A small motor lies across a vertical rotor shaft and drives it through a crown wheel at 5 to 1. This is the gear on the motor.
- Motor shaft: smooth steel, 1.0 mm, standing 4.5 mm out of the motor's face. That face is 10.2 mm from the rotor's axis.
- Crown wheel: 45 teeth, module 0.3, 20° pressure angle, between radii 6.7 and 7.7 from the rotor's axis. In flight its tooth tips lie 1.2 mm below the motor's axis and its gaps end 1.86 mm below.
- A fixed tube, 2.7 mm in radius, surrounds the rotor's axis.
- Torque 1.2 mN·m at 37,000 rpm. It must neither slip nor creep along the shaft.
- Assembly is by a hand press, with no measuring of depth.
- 1.2 million a year.

Five to one against 45 teeth means 9 teeth, 3.45 mm over the tips. So few teeth would be cut away at the root, so the profile is shifted outward by 0.3 module to thicken them.

The shaft is smooth, so grip must come from the bore. At 0.96 mm it is stretched by 4 % on the shaft. PA6 bears that stretch, and 0.58 mm of wall remains under the teeth. A short cone leads the shaft in.

The bore is blind, 3.8 mm deep with a 0.8 mm end wall. The operator presses until the shaft bottoms, which always leaves 0.7 mm to the motor's face. The gear is 4.6 mm long and reaches from 9.5 to 4.9 mm from the rotor's axis. That covers the crown wheel's teeth with room at both ends and stays clear of the tube.

It is injection moulded through the middle of the closed end, so the plastic flows evenly outward and the teeth run true.

The model, in build123d:

```python
"""Pinion. Nylon, which bears the stretch on the motor's smooth shaft; it is pressed on until the shaft bottoms in its blind bore.

The closed end lies on z = 0, 4.9 from the rotor's axis; z runs along the motor's shaft toward the motor.
"""

import math
from build123d import *

SLOPE = math.tan(math.radians(0.75))  # draft
MODULE = 0.3
PINION_TEETH = 9
SHIFT = 0.3
BACKLASH = 0.12
PINION_FACE, PINION_GAP = 4.6, 0.7
MOTOR_SHAFT = 1.0
MOTOR_SHAFT_L = 4.5
PRESS = 0.04
SIDES = (-1, 1)
CUT = Mode.SUBTRACT


def rod(x, y, z0, z1, d):
    return Solid.make_cylinder(d / 2, abs(z1 - z0), Plane((x, y, min(z0, z1))))


def taper(x, y, z0, z1, d, d1=None):
    """A boss or cored hole, d across at z0, narrowing by the draft or to d1."""
    d1 = d - 2 * SLOPE * abs(z1 - z0) if d1 is None else d1
    return Solid.make_cone(d / 2, d1 / 2, abs(z1 - z0), Plane((x, y, z0), x_dir=(1, 0, 0), z_dir=(0, 0, z1 - z0)))


def polar(r, angle):
    return r * math.cos(math.radians(angle)), r * math.sin(math.radians(angle))


PITCH_R = MODULE * PINION_TEETH / 2
BASE_R = PITCH_R * math.cos(math.radians(20))
TIP_R, ROOT_R = PITCH_R + MODULE * (0.95 + SHIFT), PITCH_R - MODULE * (1.25 - SHIFT)


def half_tooth(r):
    """Half the angle of a pinion's tooth at radius r, in radians: an involute of 20 degrees."""
    press = math.radians(20)
    involute = lambda a: math.tan(a) - a
    thick = MODULE * (math.pi / 2 + 2 * SHIFT * math.tan(press)) - BACKLASH / 3
    return thick / (2 * PITCH_R) + involute(press) - involute(math.acos(BASE_R / r))


def pinion_outline():
    """The first tooth stands on +x."""
    half = lambda r: math.degrees(half_tooth(max(r, BASE_R)))
    step, edges = 360 / PINION_TEETH, []
    for a in (k * step for k in range(PINION_TEETH)):
        for s in SIDES:
            edges.append(Edge.make_three_point_arc(*(polar(r, a + s * half(r)) for r in (BASE_R, (BASE_R + TIP_R) / 2, TIP_R))))
            edges.append(Edge.make_line(*(polar(r, a + s * half(r)) for r in (ROOT_R, BASE_R))))
        edges.append(Edge.make_line(polar(TIP_R, a - half(TIP_R)), polar(TIP_R, a + half(TIP_R))))
        edges.append(Edge.make_line(polar(ROOT_R, a + half(ROOT_R)), polar(ROOT_R, a + step - half(ROOT_R))))
    return Face(Wire.combine(edges)[0])


with BuildPart() as pinion:
    extrude(pinion_outline(), PINION_FACE, dir=(0, 0, 1))
    add(rod(0, 0, PINION_FACE + PINION_GAP - MOTOR_SHAFT_L, PINION_FACE, MOTOR_SHAFT - PRESS), mode=CUT)
    add(taper(0, 0, PINION_FACE, PINION_FACE - 0.3, MOTOR_SHAFT + 0.3, MOTOR_SHAFT - 0.1), mode=CUT)

result = pinion.part
```
